Two hydraulic rams tilt a 30 t work table. Each barrel swings between a pair of pins, one from each side; this is that pin. Measure from the inner face of the fixed boss, the face toward the ram.

- The boss has a 100 mm bore, 130 mm long. Its outer face has three M12 threads, 24 mm deep, on a 63 mm radius.
- The ram starts 2 mm beyond the inner face. Its bushed socket is 100 mm in diameter and 82 mm deep, with a closed end.
- Each pin carries up to 440 kN square to its length, while the barrel swings through about 15°.
- Outside the boss there is a round opening of 160 mm.
- The pin goes in and comes out from the outside only, and must not turn or creep out.
- Twenty-four a year.

The pin works as a short cantilever. It enters the socket by 80 mm, so the load's middle lies 2 + 40 = 42 mm from the boss. On a 99.75 mm shank that is 440,000 × 42 / 97,400 = 190 MPa, which 42CrMo4 takes easily. Pressure in the socket is 440,000 / (100 × 80) = 55 MPa.

It is turned from bar, with the journal induction-hardened and ground against the swinging bush. The 0.25 mm taken off the diameter lets it slide through a welded boss. A 2 mm radius undercut below the head gives the grinding wheel its run-out.

The 150 mm head fits the 160 mm opening. Three M12 screws through it stop both turning and creep. As the far end is blind, an M24 thread in the head takes a puller. The 2 mm end chamfer helps it find the socket.

CAD program (CadQuery, mm):

```python
"""Anchor pin. z = 0 is the underside of the head, on the boss's outer face, and z runs outward; the boss's inner face, the brief's datum, is at z = -130."""

import cadquery as cq

PITCH = {4: 0.7, 5: 0.8, 6: 1, 8: 1.25, 10: 1.5, 12: 1.75, 16: 2, 20: 2.5, 24: 3, 30: 3.5}
CLEAR = {4: 4.5, 5: 5.5, 6: 6.6, 8: 9, 10: 11, 12: 13.5, 16: 17.5, 20: 22, 24: 26, 30: 33}
UNDERCUT_R = 2
ANCHOR_D, ANCHOR_PLAY, ANCHOR_GRIP, ANCHOR_HEAD_D, ANCHOR_HEAD_T = 100, 0.25, 130, 150, 20
ANCHOR_SIDE_GAP, ANCHOR_ENGAGED = 2, 80
ANCHOR_L = ANCHOR_GRIP + ANCHOR_SIDE_GAP + ANCHOR_ENGAGED


def tap_drill(size):
    return round(size - PITCH[size] + 0.01, 1)


def drill_depth(size, deep):
    return deep + 3 * PITCH[size] + 0.3 * tap_drill(size)


PULL_THREAD = 30

# A pin whose shank runs down from z = 0, undercut at its head.
shank_r = (ANCHOR_D - ANCHOR_PLAY) / 2
pin = (
    cq.Workplane("XZ")
    .moveTo(0, -ANCHOR_L)
    .lineTo(shank_r, -ANCHOR_L)
    .lineTo(shank_r, -2 * UNDERCUT_R)
    .threePointArc((shank_r - UNDERCUT_R, -UNDERCUT_R), (shank_r, 0))
    .lineTo(ANCHOR_HEAD_D / 2, 0)
    .lineTo(ANCHOR_HEAD_D / 2, ANCHOR_HEAD_T)
    .lineTo(0, ANCHOR_HEAD_T)
    .close()
    .revolve(360, (0, 0), (0, 1))
)
pin = pin.faces("<Z").edges().chamfer(2)
pin = pin.faces(">Z").edges().chamfer(1)

result = (
    pin.copyWorkplane(cq.Workplane("XY", origin=(0, 0, ANCHOR_HEAD_T)))
    .polarArray(63, 90, 360, 3)
    .hole(CLEAR[12], ANCHOR_HEAD_T)
    # Blind tapped hole that goes down from the head
    .pushPoints([(0, 0)])
    .hole(24, PULL_THREAD)
    .pushPoints([(0, 0)])
    .hole(tap_drill(24), drill_depth(24, PULL_THREAD))
)
```
